- Lower shell of a battery pool-floor cleaner: lets in water and dirt, stores 0.5 kg, drains when lifted, carries the running gear. 30,000 a year; chlorine, sun.
- Datum: centre, on the pool floor; z up, y travel.
- Wheels Ø70 x 22 at x ±131, z 35, on sleeves with 16.2 mm bores ending at x ±134, each held by a 3.5 mm screw; 40 N each on land.
- Guide forks: Ø9 pegs at y ±110, crown at z 37, sweep Ø32, turning ±20°. Each peg carries a steering knob inside the shell: hub's underside z 46.2, fin 3 mm thick, hanging to z 41 and reaching 28 mm from the peg's axis.
- Filter ring Ø304, underside z 55, notched 94 mm wide beyond x ±110.5.
- Sealed pod, Ø120 at most, through the centre down to z 10.
- Upper shell: seam at z 63 (ends) to 90 (sides); four 35 mm latches on 2.5 mm pins, radius 159.5, 6.5 mm under the seam.
- Also four rubber flaps 76 x 30, two brushes 2.8 mm thick, four ballast discs Ø36 x 11 under welded caps Ø40.8, two mesh screens 76 x 25 welded over the drains.
- Lifted load: 45 N.

The base has to join many neighbours in one piece, so it is injection moulded, in ASA for the sun, with 3 mm walls. Four side slides form the wheel arches and latch lugs. The lugs' pin holes run across the slides' pull, so they are drilled after moulding.

- **Inlets:** two openings, 70 x 18 mm, rise to z 24, 11 mm above the inner floor, so dirt settles below their flaps.
- **Drains:** two groups of four slots near the rim. Their flaps hang in recesses under the floor. The slots are 15.5 x 17 mm, and the mesh welded over them keeps the dirt in.
- **Wheel stubs:** tubes of 16 mm with 2.3 mm walls. 40 N at 13 mm from the root gives 520 N mm / 299 mm³ = 1.7 MPa. Two ribs behind each stub stiffen the arch's wall.
- **Centre:** a 121.6 mm collar clears the pod, and its top carries the filter's inner edge at z 55. A ledge carries the outer edge and goes on round the wheel housings.
- **Steering:** bosses guide the pegs, stops end the turn at 20°, and a sunk scale marks every 2.5°.
- **Ballast:** four open cups hold the discs low. Their rims stand 2.4 mm over the discs, and the caps are welded on them.

CAD program (CadQuery, mm):

```python
"""Base."""

from math import cos, degrees, hypot, pi, radians, tan
import cadquery as cq

RIM = 165  # radius at the four latches
CORNER_R, ROOT_R = 1.5, 0.8  # inside corners of the mouldings: between walls, and at the roots of ribs and bosses
SEAM_END, SEAM_SIDE = 63, 90
SKIRT_X, SKIRT_Y, SKIRT_LEAN = 167, 164.4, (5, 8)
LATCH_W = 35
PIVOT_IN, PIVOT_DOWN, PIVOT_LUG_W, LATCH_PIN = 5.5, 6.5, 4.6, 2.5
LATCHES = [(0, SEAM_END), (90, SEAM_SIDE), (180, SEAM_END), (270, SEAM_SIDE)]  # angle, seam
POD_R = 60
FLOOR_Z, FLOOR_R, BOWL_R, LEDGE_Z, TUB_R, FLAT_R, LIP, FLANGE = 10, 137, 149, 55, 161.2, 156, 4, 3
BASE_WALL, LEDGE_R, COLLAR_R = 3, 156.5, POD_R + 0.8
BASE_SPRUE, BASE_SPRUE_D = (25, -70), 6
WHEEL_D = 70
ARCH_X = 118
STUB_D = 16
STUB_L = 16
STUB_WALL, STUB_ROOT, STUB_RIBS = 2.3, 1.2, (-6, 6)
GUIDE_Y = 110
GUIDE_ROOF = 37
GUIDE_R = 21
GUIDE_TURN = 20
PEG_D = 9
PEG_BOSS_Z = 43.5
KNOB_Z = 46.2
FIN_T = 3
FIN_L = 28
TICK = 2.5
INLET_AT, INLET_L, INLET_W, INLET_Z = (-60, -79), 70, 18, 24
BRUSH_Y = -66
BRUSH_T = 3
BRUSH_TOP = INLET_Z - 2.2
FLAP_AT, POST_XS = (INLET_AT[0], INLET_AT[1] + 3), (-26, 0, 26)
FLAP_POSTS = [(FLAP_AT[0] + x, BRUSH_Y) for x in POST_XS]
DRAIN_R, DRAIN_ANGLE, DRAIN_Z = 110, 37, FLOOR_Z + 2  # the middle of a drain's flap, and its seat
DRAIN_SLOTS, DRAIN_SLOT, DRAIN_BAR, DRAIN_Y = 4, (15.5, 17), 2, -4
BALLAST_AT, BALLAST_D, BALLAST_H = [(x, y) for x in (-83, 83) for y in (-27, 27)], 36, 11  # flooded, the cleaner then weighs about 4.5 N
CUP_RIM = 2.4
NOTCH_X = 110.5
NOTCH_W = 94
LARGE = (2.8, 3.9, 7.4)
SIDE = cq.Location(cq.Plane.named("YZ"))


def turn_z(angle):
    return cq.Location((0, 0, 0), (0, 0, 1), angle)


def together(shapes):
    """The shapes as one tool."""
    return cq.Workplane().newObject(list(shapes))


def oblong(w, l, r, at=(0, 0)):
    return [(at[0] + i * w / 2, at[1] + j * l / 2, r) for i, j in ((1, -1), (1, 1), (-1, 1), (-1, -1))]


def outline(corners, z=0, inset=0):
    """The wire through corners (x, y, radius), anticlockwise, moved inward by inset."""
    count = len(corners)
    spots = [cq.Vector(x, y, z) for x, y, _ in corners]
    ways = [(spots[(k + 1) % count] - spots[k]).normalized() for k in range(count)]
    arcs = []
    for k in range(count):
        a, b = ways[k - 1], ways[k]
        turn = a.cross(b).z
        tip = spots[k] + (b - a) * (inset / turn)
        if not corners[k][2]:
            arcs.append([tip])
            continue
        r = max(corners[k][2] - inset * (1 if turn > 0 else -1), 0.3)
        run = r * abs(turn) / (1 + a.dot(b))
        arcs.append([tip - a * run, tip + (b - a).normalized() * (hypot(r, run) - r), tip + b * run])
    edges = []
    for arc, following in zip(arcs, arcs[1:] + arcs[:1]):
        edges += [cq.Edge.makeThreePointArc(*arc)] if len(arc) > 1 else []
        edges.append(cq.Edge.makeLine(arc[-1], following[0]))
    return cq.Wire.assembleEdges(edges)


def pad(corners, z0, z1, draft=1, inset=0):
    """The outline at z0, extruded to z1; it narrows on the way by its draft."""
    return cq.Solid.makeLoft([outline(corners, z0, inset), outline(corners, z1, inset + abs(z1 - z0) * tan(radians(draft)))], True)


def turned(corners):
    """The profile through corners (x, z, radius), revolved round z."""
    side = outline(corners).moved(cq.Location(cq.Plane.named("XZ")))
    return cq.Workplane("XZ").add(side).toPending().revolve(360, (0, 0, 0), (0, 1, 0))


def peg(d, z0, z1, draft=0.5, at=(0, 0)):
    """A round boss or hole, d across at z0; it narrows toward z1 by its draft."""
    plane, high = cq.Plane((*at, z0), (1, 0, 0), (0, 0, z1 - z0)), abs(z1 - z0)
    return cq.Solid.makeCone(d / 2, d / 2 - high * tan(radians(draft)), high).moved(cq.Location(plane))


def pilot(screw, z0, z1, at=(0, 0)):
    """The cored hole that a screw forms its thread in; its mouth is at z0."""
    return peg(screw[0] + 0.1, z0, z1, 0.5, at)


def rod(d, x0, x1, y=0, z=0):
    return cq.Solid.makeCylinder(d / 2, abs(x1 - x0), cq.Vector(min(x0, x1), y, z), cq.Vector(1, 0, 0))


def both_ends(shape):
    return [shape, shape.moved(turn_z(180))]


def both_sides(shape):
    return [shape, shape.mirror("YZ")]


def notches(solid, where, room=False, least=50):
    """The solid's inside corners, sharper than `least` degrees, whose middles lie `where`. A room's outside edges are the inside corners of the piece round it."""
    normals = {}
    for face in solid.Faces():
        for edge in face.Edges():
            if edge.Length() > 0.01 and where(edge.positionAt(0.5)):
                normals.setdefault(edge.hashCode(), (edge, []))[1].append(face.normalAt(edge.positionAt(0.5)))
    found = []
    for edge, (a, *b) in normals.values():
        if b and degrees(a.getAngle(b[0])) > least:
            # a step out of one face and into the other stays in the solid only at an inside corner
            inside = solid.isInside(edge.positionAt(0.5) + (a - b[0]) * 0.02)
            if inside != room:
                found.append(edge)
    return found


def rounded(body, r, where, room=False):
    """The body with its notches filleted."""
    return body.newObject(notches(body.val(), where, room)).fillet(r)


def level(*heights):
    return lambda spot: any(abs(spot.z - z) < 0.01 for z in heights)


def seam_z(y):
    return (SEAM_SIDE + SEAM_END) / 2 + (SEAM_SIDE - SEAM_END) / 2 * cos(pi * min(abs(y) / 160, 1) ** 1.4)


def under_seam(lift=0, reach=220):
    """All that lies under the seam, raised by lift."""
    line = [(y, seam_z(y) + lift) for y in range(-reach, reach + 1, 10)]
    return cq.Workplane("YZ", origin=(-reach, 0, 0)).spline(line).lineTo(reach, -60).lineTo(-reach, -60).close().extrude(2 * reach)


def latch_frame(angle, seam):
    """On the rim at the seam: x along the rim, y inward."""
    return turn_z(angle) * cq.Location((0, -RIM, seam))


def skirt(inset):
    wires = []
    for z in (50, 180):
        a, b = (size - inset - (z - SEAM_END) * tan(radians(lean)) for size, lean in zip((SKIRT_X, SKIRT_Y), SKIRT_LEAN))
        wires.append(cq.Wire.assembleEdges([cq.Edge.makeEllipse(a, b, cq.Vector(0, 0, z))]))
    return cq.Solid.makeLoft(wires, True)


def bowl(inset):
    """The tub with its ledge for the filter and a flat behind each latch."""
    step = LEDGE_Z - BASE_WALL + inset
    under, on = (0, 2.5) if inset else (2.5, 0)  # the corner on the ledge, or the one under it
    tub = turned([
        (0, FLOOR_Z + inset, 0),
        (FLOOR_R - 0.75 * inset, FLOOR_Z + inset, 8 - inset),
        (BOWL_R - 0.75 * inset, step, under),
        (LEDGE_R - inset, step, on),
        (TUB_R - 0.1 - inset, SEAM_END - 1 + 0.2 * inset, 0),
        (TUB_R + 0.3 - inset, 100 + inset, 0),
        (0, 100 + inset, 0),
    ])
    return tub.intersect(pad(oblong(2 * FLAT_R, 2 * FLAT_R, 0), 104, 0, 0.55, inset - 0.15))


def arch(inset):
    """The side opening that a main wheel stands in."""
    r = WHEEL_D / 2
    return pad([(r + 4.5, 0, 0), (r + 1.8, WHEEL_D + 2.5, r + 2.3), (-r - 1.8, WHEEL_D + 2.5, r + 2.3), (-r - 4.5, 0, 0)], ARCH_X - 2 * inset, 195, -1, -inset).moved(SIDE)


def guide_bay(inset):
    """The notch that a guide fork turns in."""
    return pad([(GUIDE_R, -180, 0), (GUIDE_R, GUIDE_R - GUIDE_Y, GUIDE_R - 1), (-GUIDE_R, GUIDE_R - GUIDE_Y, GUIDE_R - 1), (-GUIDE_R, -180, 0)], GUIDE_ROOF + inset, 0, -1.5, -inset)


def pivot_lugs():
    """Beside a latch, under the flange."""
    slant = 3 * cos(pi / 4)
    lug = (
        cq.Workplane("YZ", origin=(LATCH_W / 2 + 0.3, 0, 0))
        .moveTo(PIVOT_IN - 3.2, -2.5)
        .lineTo(PIVOT_IN - 3, -PIVOT_DOWN)
        .threePointArc((PIVOT_IN - slant, -PIVOT_DOWN - slant), (PIVOT_IN, -PIVOT_DOWN - 3))
        .lineTo(10.5, -PIVOT_DOWN - 3)
        .lineTo(10.5, -2.5)
        .close()
        .extrude(PIVOT_LUG_W)
    )
    return both_sides(lug.val())


def inlet_hole():
    return pad(oblong(INLET_L, INLET_W, 3, INLET_AT), INLET_Z, 0, -1.5)


def stub():
    """The tube that a main wheel's sleeve stands on, round the boss for its screw. z runs outward from the arch's wall."""
    r, inner, boss = STUB_D / 2, STUB_D / 2 - STUB_WALL, LARGE[2] / 2 - 0.2
    axle = turned([
        (0, -1, 0),
        (r + 2, -1, 0),
        (r + 2, 0, 0),
        (r + 0.15, 0, STUB_ROOT),
        (r, STUB_L - ROOT_R, 0),
        (r - ROOT_R, STUB_L, 0),
        (inner + 0.15, STUB_L, 0),
        (inner, 0.4, ROOT_R),
        (boss + 0.15, 0.4, ROOT_R),
        (boss, STUB_L, 0),
        (0, STUB_L, 0),
    ])
    return axle.cut(pilot(LARGE, STUB_L + 1, 1)).val()


GUIDES = [turn_z(half) * cq.Location((0, -GUIDE_Y, 0)) for half in (0, 180)]
DRAINS = [turn_z(DRAIN_ANGLE + half) * cq.Location((0, -DRAIN_R, DRAIN_Z)) for half in (0, 180)]
DRAIN_SEAT = oblong(INLET_L + 8, INLET_W + 14, 5.5)
DRAIN_ROOT = BRUSH_Y - FLAP_AT[1]


def drain_slots():
    pitch = DRAIN_SLOT[0] + DRAIN_BAR
    return [pad(oblong(*DRAIN_SLOT, 1.5, (pitch * (k - (DRAIN_SLOTS - 1) / 2), DRAIN_Y)), BASE_WALL, -1, -1) for k in range(DRAIN_SLOTS)]


def base_outside():
    flange = (
        cq.Workplane(obj=skirt(-0.1))
        .intersect(under_seam())
        .cut(under_seam(-FLANGE))
        .cut(together(pad(oblong(LATCH_W + 0.6, 22, 0), -10, 10, 0).moved(latch_frame(angle, seam)) for angle, seam in LATCHES))
    )
    base = (
        bowl(0)
        .union(flange)
        .union(together(lug.moved(latch_frame(angle, seam)) for angle, seam in LATCHES for lug in pivot_lugs()))
        .cut(together([*both_ends(arch(0)), *both_ends(guide_bay(0))]))
    )
    base = rounded(base, CORNER_R, lambda spot: level(GUIDE_ROOF)(spot) or abs(abs(spot.x) - ARCH_X) < 0.01)  # in the notches and arches
    base = rounded(base, ROOT_R, lambda spot: abs(spot.z - seam_z(spot.y) + FLANGE) < 0.2 and min(abs(spot.x), abs(spot.y)) > LATCH_W / 2 + PIVOT_LUG_W + 1)  # under the flange
    base = rounded(base, 0.5, lambda spot: abs(spot.z - seam_z(spot.y)) < 0.2)  # on it, clear of the upper shell's rim
    base = (
        base.union(together(both_ends(stub().moved(SIDE * cq.Location((0, WHEEL_D / 2, ARCH_X))))))
        .cut(together(both_ends(pad(oblong(INLET_L, BRUSH_T, 0.5, (INLET_AT[0], BRUSH_Y)), BRUSH_TOP, 0, -0.5))))
        .cut(together(pad(DRAIN_SEAT, 0, -5, -3).moved(place) for place in DRAINS))
    )
    base = rounded(base, ROOT_R, level(DRAIN_Z))
    return (
        base.union(together(peg(3.6, 1, -4, 0.5, (x, DRAIN_ROOT)).moved(place) for place in DRAINS for x in POST_XS))  # the flaps' posts
        .union(peg(BASE_SPRUE_D, FLOOR_Z, DRAIN_Z - 4, 1.2, BASE_SPRUE))  # the pip left by the sprue
    )


def base_room():
    """The dirt space, less what stands in it."""
    housing = cq.Workplane(obj=arch(BASE_WALL)).intersect(pad(oblong(120, 120, 0, (ARCH_X - BASE_WALL + 60.3, 0)), 80, 0, -0.6))
    housing = rounded(housing, CORNER_R + BASE_WALL, lambda spot: spot.x < ARCH_X and spot.z > 1, room=True)
    bay = cq.Workplane(obj=guide_bay(BASE_WALL))
    bay = rounded(bay, CORNER_R + BASE_WALL, lambda spot: spot.z > GUIDE_ROOF and spot.y > -170, room=True)
    notch = oblong(120, NOTCH_W, 1, (NOTCH_X + 60, 0))
    fence = cq.Workplane(obj=pad(notch, LEDGE_Z, 0, -0.6, -4.5)).cut(pad(notch, LEDGE_Z + 1, 0, 0.6, -2.5))  # the filter's ledge goes on round each wheel housing
    stops = both_sides(pad(oblong(8, 2.4, 0.4, (FIN_T / 2 + 4.05, -14)), KNOB_Z + 1, GUIDE_ROOF, -0.6).moved(turn_z(GUIDE_TURN)))
    floor = FLOOR_Z + BASE_WALL

    room = bowl(BASE_WALL).cut(together(both_ends(housing.val())))
    room = rounded(room, CORNER_R, lambda spot: abs(spot.y) < NOTCH_W / 2 and spot.z < SEAM_SIDE, room=True)
    room = room.cut(together([*both_ends(fence.val()), *both_ends(bay.val()), peg(2 * COLLAR_R + 4.6, LEDGE_Z, 0, -0.7)]))
    ribs = [rib for y in STUB_RIBS for rib in both_ends(pad(oblong(ARCH_X - NOTCH_X + 2, 1.8, 0, ((ARCH_X + NOTCH_X) / 2 - 2.5, y)), LEDGE_Z - 1, 0, -0.5))]
    room = room.cut(together(ribs))  # behind each stub, from the housing to the fence
    room = room.cut(together(pad(DRAIN_SEAT, BASE_WALL, -2, -3, -2.5).moved(place) for place in DRAINS))
    room = room.cut(together(both_ends(pad(oblong(INLET_L + 4.6, INLET_W + 10.1, 3, (INLET_AT[0], INLET_AT[1] + 2.75)), INLET_Z, 0, -1.2))))
    for at in BALLAST_AT:
        room = room.cut(peg(BALLAST_D + 4.8, floor + BALLAST_H + CUP_RIM, 0, -0.7, at))
        room = room.union(peg(BALLAST_D + 0.3, floor, 40, -0.6, at))
    room = room.cut(together(shape.moved(guide) for shape in (peg(PEG_D + 5.4, PEG_BOSS_Z, GUIDE_ROOF, -1), *stops) for guide in GUIDES))
    room = rounded(room, ROOT_R, lambda spot: spot.z < LEDGE_Z - 2, room=True)
    room = room.cut(together(end for at in FLAP_POSTS for end in both_ends(peg(3.6, INLET_Z - 1, INLET_Z + 4, 0.5, at))))
    for step, long in ((TICK, 3), (4 * TICK, 7)):  # the steering scale
        tick = pad(oblong(long, 0.5, 0, (FIN_L + 3.5 - long / 2, 0)), GUIDE_ROOF + BASE_WALL - 0.3, GUIDE_ROOF + BASE_WALL + 0.5, 0)
        angles = [-90 - GUIDE_TURN + k * step for k in range(round(2 * GUIDE_TURN / step) + 1)]
        room = room.union(together(tick.moved(guide * turn_z(angle)) for guide in GUIDES for angle in angles))
    return room


def base_holes():
    """Through the base, along the pull."""
    return [
        peg(2 * COLLAR_R, LEDGE_Z, 0, -0.7),
        *both_ends(inlet_hole()),
        *both_ends(peg(PEG_D + 0.3, GUIDE_ROOF - 1, PEG_BOSS_Z, 0.5, (0, -GUIDE_Y))),
        *(slot.moved(place) for place in DRAINS for slot in drain_slots()),
    ]


def pivot_bore(x0=-23, x1=23):
    return rod(LATCH_PIN - 0.02, x0, x1, PIVOT_IN, -PIVOT_DOWN)


result = (
    base_outside()
    .cut(base_room())
    .intersect(under_seam(LIP))
    .cut(together(base_holes()))
    .cut(together(pivot_bore().moved(latch_frame(angle, seam)) for angle, seam in LATCHES))
)
```
